Please close the front and underside of a welded box column that carries a travelling arm. Zero is the top rear edge of the saddle plate on which the column lands; that plate is 19 mm thick.

The column's two side walls are 281 mm apart inside. Their front edges stand 136 mm in front of zero and their lower edges level with it. The arm's bottom plate, 9.5 mm thick, arrives from the front at 420 mm up and ends at the column's front face. A fixed sheet cover passes 8 mm below zero, and fixed table bars end 166 mm in front of it, so nothing may stick out there. When the arm brakes, the column sees about 6 kN m of twist about its upright axis. The column is 350 mm deep and 300 mm wide outside. 250 a year.

Twist is the load, and only a closed box resists it well, so this wall must be welded all along both sides. The box encloses about 342 x 290 mm. The shear flow is 6,000,000 / (2 x 99,000) = 30 N/mm, or about 4 MPa in 7.94 mm plate. Strength is ample; the thickness is there for stiffness and for sound welds to the heavier walls.

I fold front and underside from one S235 plate with a single bend of 12 mm inside radius. Two plates would need a weld along the lower front corner, close to the cover.

The short leg is 136 mm long and rests on the saddle plate. The long one rises 430 mm, to the upper face of the arm's bottom plate, which butts against it. There are no holes. The plate is laser-cut, then folded.

CAD program (CadQuery, mm):

```python
"""Column front.

x runs to the rear, z up. The brief's zero lies at x = 985.93, z = 730; y = 0 is the outer face of one side wall.
"""

import cadquery as cq

T8 = 7.94
T10 = 9.53
T16 = 15.88
T19 = 19.05
PLATE_R = 12  # inside bend radius
GUIDE = {30: (28, 26, 80, 8, 14, 45, 60, 97, 40, 10), 25: (23, 22, 60, 6, 13, 40, 48, 84, 35, 8)}
X_STACK = GUIDE[30][5]
BEDDING = 3
BED_W = 900
X_SEAT = T16 + BEDDING
ARM_W = 300
ARM_ZS = (1150, 1610)
COLUMN_X = 850
COLUMN_Z = 730
SADDLE_X = BED_W + X_SEAT + X_STACK + BEDDING

COLUMN_BACK = SADDLE_X + T19
ARM_INSIDE_YS, ARM_INSIDE_ZS = (T10 - ARM_W, -T10), (ARM_ZS[0] + T10, ARM_ZS[1] - T10)

result = (
    cq.Workplane("XZ", origin=(0, ARM_INSIDE_YS[1], 0))
    .polyline([
        (COLUMN_BACK, COLUMN_Z),
        (COLUMN_X, COLUMN_Z),
        (COLUMN_X, ARM_INSIDE_ZS[0]),
        (COLUMN_X + T8, ARM_INSIDE_ZS[0]),
        (COLUMN_X + T8, COLUMN_Z + T8),
        (COLUMN_BACK, COLUMN_Z + T8),
    ])
    .close()
    .extrude(ARM_INSIDE_YS[1] - ARM_INSIDE_YS[0])
    # the bend, inside and outside
    .edges(cq.selectors.NearestToPointSelector((COLUMN_X + T8, sum(ARM_INSIDE_YS) / 2, COLUMN_Z + T8)))
    .fillet(PLATE_R)
    .edges("<X and <Z")
    .fillet(PLATE_R + T8)
)
```
